Vacuum hoses plug onto this fitting on a small robot gripper. The datum is the port's sealing face, outward positive.

- Port: M5 × 0.8, countersunk to 5.2 mm. In one position two fittings face each other in a cross hole 12 mm long, with a 3 mm air bore entering midway that must stay open.
- Washer: fibre, 8 mm outside, 4.8 mm bore, 1 mm thick, crushed to 0.9 mm. It must stay on the fitting before assembly and sit near the centre.
- Hose: 4 mm bore, 6 mm outside, pushed on by hand.
- Air way: at least 2.5 mm.
- Pull along the axis: 100 N.
- Room: 13 mm outward and 10 mm across, spanner aside.
- Three go into each pair of grippers: 60,000 a year.

How far the stud may reach comes first. It enters the port by 4 mm, so two opposed studs end 4 mm apart and leave the 3 mm air bore open. That still gives four full pitches of thread.

Behind the thread is an undercut, 4.3 mm across and 1 mm long. The washer's 4.8 mm bore is eased over the 5 mm thread, stretching by 4 per cent, and then stays captive within 0.25 mm of centre. The weakest section is the thread's root, 4.0 mm across: round the 2.5 mm bore it has 7.8 mm², or 13 MPa at 100 N.

The piece is turned from 6 mm hexagon brass bar, which gives the spanner flats and the face that presses the washer. Off centre, the seal under a flat can narrow to 0.35 mm, so it needs a leak test.

The tip is 3.8 mm across, to enter the hose. Two 5 mm crests stretch the hose by a quarter and grip it.

CAD program (build123d, mm):

```python
"""Hose barb. z = 0 is the hexagon's face on the washer, 0.9 mm outward of the port's sealing face; z points outward."""

import math
from build123d import *

M5 = 5
M5_CHAMFER = 0.6
M5_ENGAGED = 4  # a barb's stud in its port
BARB_AF = 6
BARB_HEX_H = 2.5
BARB_FACE_D = 6.6
BARB_NECK_D = 4.4
BARB_NECK_L = 2
CRESTS = 2
CREST_D = 5
CREST_PITCH = 3
CREST_LAND = 0.6
BARB_TIP_D = 3.8
BARB_BORE = 2.5
BARB_MOUTH_D = 2.9
BARB_H = BARB_HEX_H + BARB_NECK_L + CRESTS * CREST_PITCH
WASHER_T = 1
WASHER_SQUEEZE = 0.1
WASHER_FITTED = WASHER_T - WASHER_SQUEEZE  # the fibre is crushed by a tenth as the barb is tightened
UNDERCUT_D = 4.3  # centres the washer
UNDERCUT_L = WASHER_T
BARB_STUD_L = WASHER_FITTED + M5_ENGAGED


def turned(outline):
    """The half section between the axis and these (diameter, z) corners."""
    with BuildSketch(Plane.XZ, mode=Mode.PRIVATE) as section:
        Polygon((0, outline[0][1]), *[(d / 2, z) for d, z in outline], (0, outline[-1][1]), align=None)
    return section.sketch


def hexagon(across_flats, z=0, turn=0):
    """A hexagon at height z, with two flats square to y before it is turned."""
    with BuildSketch(Plane.XY.offset(z), mode=Mode.PRIVATE) as section:
        RegularPolygon(across_flats / 2, 6, major_radius=False, rotation=turn)
    return section.sketch


def corners_off(across_flats, height, face_d, angle=45):
    """Outline that chamfers a hexagon's corners, down to face_d at both ends."""
    clear_d = 1.2 * across_flats
    rise = (clear_d - face_d) / 2 * math.tan(math.radians(angle))
    return [(face_d, 0), (clear_d, rise), (clear_d, height - rise), (face_d, height)]


def barb_stud_outline():
    """The barb's M5 end, from its tip up to the hexagon."""
    return [(M5 - 2 * M5_CHAMFER, -BARB_STUD_L), (M5, M5_CHAMFER - BARB_STUD_L), (M5, -UNDERCUT_L), (UNDERCUT_D, -UNDERCUT_L), (UNDERCUT_D, 0)]


def tail_outline():
    """The barb from its hexagon up to the tip."""
    back = (CREST_D - BARB_NECK_D) / 2
    outline = [(BARB_NECK_D, BARB_HEX_H)]
    for k in range(CRESTS):
        z = BARB_HEX_H + BARB_NECK_L + k * CREST_PITCH
        outline += [(BARB_NECK_D, z - back), (CREST_D, z), (CREST_D, z + CREST_LAND)]
    return [*outline, (BARB_TIP_D, BARB_H)]


outline = [*barb_stud_outline(), *corners_off(BARB_AF, BARB_HEX_H, BARB_FACE_D), *tail_outline()]
with BuildPart() as barb:
    extrude(hexagon(BARB_AF, -BARB_STUD_L), amount=BARB_STUD_L + BARB_H)
    revolve(turned(outline), axis=Axis.Z, mode=Mode.INTERSECT)
    with Locations((0, 0, BARB_H)):
        CounterSinkHole(BARB_BORE / 2, BARB_MOUTH_D / 2, BARB_STUD_L + BARB_H, 90)

result = barb.part
```
